A vehicle's round lifting table carries shelves of up to 454 kg by their flat sheet-metal base, and needs a surface that grips it. The table's top is a painted aluminium ring, flat out to a radius of 287 mm. Inside it a plastic cover of 190 mm radius stands 3 mm above that top, and mustn't be loaded. Six M5 holes are tapped through the ring at 271 mm radius, for screws that come up from below once the surface is on and end 0.5 mm under the top. The finished surface may stand up to 6 mm above the table. Shelves are braked at 1.2 m/s² and mustn't slide. Dust and the odd oily carton are to be expected. 15,000 a year.

Grip and clearance settle this pad. It is a ring from 219 to 285 mm radius, far out, where it steadies the shelf best. At 5 mm thick it stands 2 mm above the cover. Pressure is no concern: 4,454 N on about 0.1 m² is 0.04 MPa, so the rubber hardly sinks. To hold the shelf under braking, a friction of 1.2 / 9.81 = 0.12 is enough, which leaves plenty for dust.

I take nitrile rubber for the oil, compression-moulded in one piece and bonded down over its whole underside, save for a spot of 15 mm diameter round each of the six tapped holes, so that no adhesive gets into their threads. Twelve radial grooves, 3 mm deep, divide the top into fields and give dust somewhere to go. They leave 2 mm of rubber beneath, so the ring is still handled and bonded as one part. The grooves widen upward, and the ring's inner and outer top edges are rounded to 1.5 mm, so the pad leaves a simple two-part mould and its rims offer no sharp lip to a shelf that slides on. The grooves' own edges aren't rounded, but at 122° they are blunt.

CAD program (CadQuery, mm):

```python
"""Table pad. Z is the height above the floor with the table down: the table's top, on which the pad lies, is at 290."""

import cadquery as cq

TOP = 290
TABLE_OPENING_R = 291
PAD_R, PAD_THICK, PAD_FIELDS = (219, 285), 5, 12

top = TOP + PAD_THICK
pad = (
    cq.Workplane("XZ")
    .polyline([(PAD_R[0], TOP), (PAD_R[1], TOP), (PAD_R[1] - 0.5, top), (PAD_R[0] + 2, top)])
    .close()
    .revolve(360, (0, 0, 0), (0, 1, 0))
    .faces(">Z")
    .edges()
    .fillet(1.5)
)

groove = (
    cq.Workplane("YZ")
    .polyline([(-1, top - 3), (1, top - 3), (3.5, top + 1), (-3.5, top + 1)])
    .close()
    .extrude(TABLE_OPENING_R)
)
for k in range(PAD_FIELDS):
    pad = pad.cut(groove.rotate((0, 0, 0), (0, 0, 1), 360 * (k + 0.5) / PAD_FIELDS))

result = pad
```
